Three identical ties, 900 a year, join the two side members of a bench robot's base and carry two linear-table housings. Taking the tie's middle and the top of the side ledges as datum, the side walls stand at x = ±306, the ledges reach in to x = ±290 with M5 threads at x = ±298, and the housings rest 25 mm above the ledges, each held by two M5 screws at x = ±110 and ±150, 8 mm behind the tie's centre line, reaching 10 mm down; the foremost tie also holds a front panel, 15 mm ahead of the centre line, by M5 screws at x = 0 and ±240, 12.5 mm up. In the worst table position 135 N acts at each of x = ±130, and the sag should stay under 0.5 mm.

The ledges and the housings fix the height at 25 mm, so a standard flat bar of 30 x 25 mm needs no machining on its faces. I saw 6061 to 611 mm, which leaves 0.5 mm at each side wall, and drill it in a jig.

As a beam on its end screws, the bar sees 135 x 168 = 22,700 N mm. With a section modulus of 3,125 mm³ that is about 7 MPa, and about 8 MPa at a housing's screw hole. Stiffness matters more: the sag works out at 0.33 mm, within the limit.

The end holes are 5.5 mm clearance, straight down into the ledges. The housing holes are M5, 14 mm deep, for the 10 mm of screw. Three clearance holes run through the 30 mm width for the front panel. Only the foremost bar uses them, but drilling all three bars alike means one jig and no way to mix them up.

The part in FreeCAD (millimetres):

```python
"""Cross member."""

import FreeCAD as App
import Part
from FreeCAD import Vector

UP = Vector(0, 0, 1)
AFT = Vector(0, 1, 0)


def pair(span, middle=0):
    return middle - span / 2, middle + span / 2


CLEAR = {3: 3.4, 4: 4.5, 5: 5.5, 6: 6.6}
BASE_W = 660
SIDE_W = 24
CROSS_W = 30
CROSS_H = 25
CROSS_YS = (-450, -175, 87)
CROSS_INSET = 32
INNER_W = BASE_W - 2 * SIDE_W - 1
FASCIA_XS = (-240, 0, 240)
AXIS_FLOOR = 6
Y_XS = pair(260)
Y_MIDDLE = -182
Y_HOUSING_SCREWS = [Vector(x, y + 8 - Y_MIDDLE, AXIS_FLOOR) for y in CROSS_YS for x in pair(40)]


def holes(part, places, d, depth, out=UP):
    """Cuts holes from places on a face, out pointing out of the material."""
    return part.cut([Part.makeCylinder(d / 2, depth, p, out * -1) for p in places])


CROSS_SCREWS = [Vector(x, 0, CROSS_H) for x in pair(BASE_W - 2 * CROSS_INSET)]
CROSS_BOLTS = [Vector(x, CROSS_W / 2, CROSS_H / 2) for x in FASCIA_XS]


def make_cross_member():
    part = Part.makeBox(INNER_W, CROSS_W, CROSS_H, Vector(-INNER_W / 2, -CROSS_W / 2, 0))
    part = holes(part, CROSS_SCREWS, CLEAR[5], CROSS_H)
    part = holes(part, CROSS_BOLTS, CLEAR[5], CROSS_W, AFT)
    part = holes(part, [Vector(x, Y_MIDDLE - CROSS_YS[0], CROSS_H - AXIS_FLOOR) + p for x in Y_XS for p in Y_HOUSING_SCREWS[:2]], 5, 14)
    return part


result = make_cross_member()
Part.show(result)
```
